- Trim ring round a thumb stick on a hand controller. It closes the gap between the case and the stick's moving dome.
- Datum: the case's top face, on the stick's axis.
- Case: ABS, 2 mm thick, with a 30.6 mm hole in a round seat 34.8 mm across and 0.6 mm deep.
- Dome: a sphere of 15.3 mm radius about the stick's pivot, 9 mm below the datum. With the stick upright, the dome's lower edge is 3.5 mm above the pivot.
- Stick: 7.5 mm thick from 14.8 to 23.5 mm above the pivot, then a head 11.5 mm thick.
- Tilt: 20° on each of two axes, 28° in the corners. Nothing may rub, and the dome's edge must never show.
- Indoor and deck use, thumbs, dust.
- 40,000 a year.

Everything turns on where the inner lip stands. In a corner the dome's edge swings up to about 41° above the pivot's level. If the lip is lower than that, a slot opens. If it reaches too far in, the stick hits it.

I set the opening at 22.4 mm, with the lip's underside 1.9 mm above the case. That point lies 44° up, so the dome's edge stays 0.8 mm under it, and the stick still clears the lip by more than half a millimetre. The inner face follows the dome at 0.3 to 0.6 mm.

Outside, the ring rises in a smooth curve to 2.7 mm, which a thumb can slide over. A flange 34.6 mm across rests in the seat, and a spigot 30.5 mm across centres it in the hole.

Moulded in ABS, the ring can be welded ultrasonically to the case, with no screws or clips in so thin a section. A plain flange would meet the seat flat on flat, so nothing would gather the energy and the weld would be patchy. The flange's underside therefore has a pointed ridge, 0.3 mm high and 0.6 mm wide at its foot, all the way round on a 32.6 mm circle, midway across the contact. The ring stands on it until the weld. Then its 0.09 mm² of section spreads over the 2 mm wide contact, in a film under 0.05 mm thick, so the lip keeps its clearances.

The part in CadQuery (millimetres):

```python
"""Stick bezel. Its own z starts at the case's face."""

import cadquery as cq

CASE_WALL = 2
DOME_R = 15.3
STICK_BEZEL_R = 17.3
DISH = (2.4, 0.6)
RIDGE_R, RIDGE_W, RIDGE_H = 16.3, 0.6, 0.3  # gathers the energy of the weld, and melts into the seat

bezel = (
    cq.Workplane("XZ")
    .moveTo(14.1, -CASE_WALL)
    .lineTo(DOME_R - 0.05, -CASE_WALL)
    .lineTo(DOME_R - 0.05, -DISH[1])
    .lineTo(RIDGE_R - RIDGE_W / 2, -DISH[1])
    .lineTo(RIDGE_R, -DISH[1] - RIDGE_H)
    .lineTo(RIDGE_R + RIDGE_W / 2, -DISH[1])
    .lineTo(STICK_BEZEL_R, -DISH[1])
    .lineTo(STICK_BEZEL_R, 0.4)
    .spline([(14.5, 2), (11.2, 2.7)], parameters=[0, 1, 2], includeCurrent=True)
    .lineTo(11.2, 1.9)
    .lineTo(13.3, -0.3)
    .close()
    .revolve(360, (0, 0, 0), (0, 1, 0))
)

result = bezel
```
